- Two discs, one above the other, form the turntable of a wooden toy arm. This part ties them together and keeps their distance, once at the front and once at the rear.
- Datum: the swing axis and the table. Both discs are 90 mm across and 3 mm thick; they lie at 9.5 to 12.5 mm and 21.5 to 24.5 mm above the table.
- Each disc has a notch 3.2 mm wide in its rim, with its floor 40 mm from the axis.
- The lower disc glides on a washer of 30 mm radius and must stay clear of everything else beneath it.
- When the arm leans out, the washer's edge pushes the lower disc up with as much as 15 N.
- Fitted from outside, by hand, with wood glue.
- Quantity: 40,000 a year.

Both notches are as wide as a 3 mm sheet, so the key is a plywood plate standing on edge, pushed in from the rim. I rout it flat from sheet.

A slot 3.2 mm high, open toward the axis, straddles the upper disc and bottoms at 40 mm, where the disc's own notch ends. Below it an arm 8.9 mm high fills the space between the discs. It reaches in to 22 mm from the axis, so it stands right over the washer's edge at 30 mm and passes the push straight to the upper disc.

At the outside a step drops into the lower disc's notch and stops 0.5 mm short of its underside, so it can't rub. The back that joins the arms is 5.5 mm wide and stands 0.5 mm proud of the rim. Inside corners have reliefs so that the key seats, square outer ones a 0.5 mm lead-in, and the top shoulder is rounded to 8 mm.

The model, in CadQuery:

```python
"""Turntable key, drawn flat: x runs outward from the swing axis, y up from the table, z through the sheet."""

import math

import cadquery as cq

PLY = 3  # routed, as the shop has no die for plywood
GLUE_LINE = 0.1
SLOT = PLY + 2 * GLUE_LINE  # takes sheet of 3.0 to 3.2
LEAD_IN = 0.5
CORNER_R = 1
RELIEF_R, RELIEF_OFFSET = 0.8, 0.7  # the router's relief in each inside corner
BASE_T = 9
DISC_GAP = 9
WASHER_T = 0.5
LOWER_DISC_Z = BASE_T + WASHER_T
LOWER_DISC_TOP = LOWER_DISC_Z + PLY
UPPER_DISC_Z = LOWER_DISC_TOP + DISC_GAP
TAB_END = LOWER_DISC_Z + 0.5  # the tabs in the lower disc stop short of its underside
KEY_INNER, KEY_NOTCH, KEY_OUTER, KEY_TOP, KEY_SHOULDER_R = 22, 40, 45.5, 32, 8

slot_y = UPPER_DISC_Z + PLY / 2
relief = RELIEF_OFFSET / math.sqrt(2)  # along x and along y

key = (
    cq.Workplane("XY")
    .polyline([
        (KEY_INNER, LOWER_DISC_TOP), (KEY_NOTCH, LOWER_DISC_TOP), (KEY_NOTCH, TAB_END), (KEY_OUTER, TAB_END),
        (KEY_OUTER, KEY_TOP), (KEY_INNER, KEY_TOP),
    ])
    .close()
    .extrude(PLY)
    # slot for the upper disc, open toward the swing axis
    .moveTo((KEY_INNER + KEY_NOTCH) / 2, slot_y)
    .rect(KEY_NOTCH - KEY_INNER, SLOT)
    .extrude(PLY, combine="cut")
)

# a lead-in on each square outside corner, so that tabs enter
key = key.edges("|Z").edges("(<X and (not >Y)) or <Y").chamfer(LEAD_IN)

key = key.edges("|Z").edges(">X and >Y").fillet(KEY_SHOULDER_R)
key = key.edges("|Z").edges("<X and >Y").fillet(2 * CORNER_R)

# a relief in each inside corner, so that tabs seat
key = (
    key.pushPoints([
        (KEY_NOTCH - relief, LOWER_DISC_TOP - relief),
        (KEY_NOTCH - relief, slot_y - SLOT / 2 + relief),
        (KEY_NOTCH - relief, slot_y + SLOT / 2 - relief),
    ])
    .circle(RELIEF_R)
    .extrude(PLY, combine="cut")
)

result = key
```
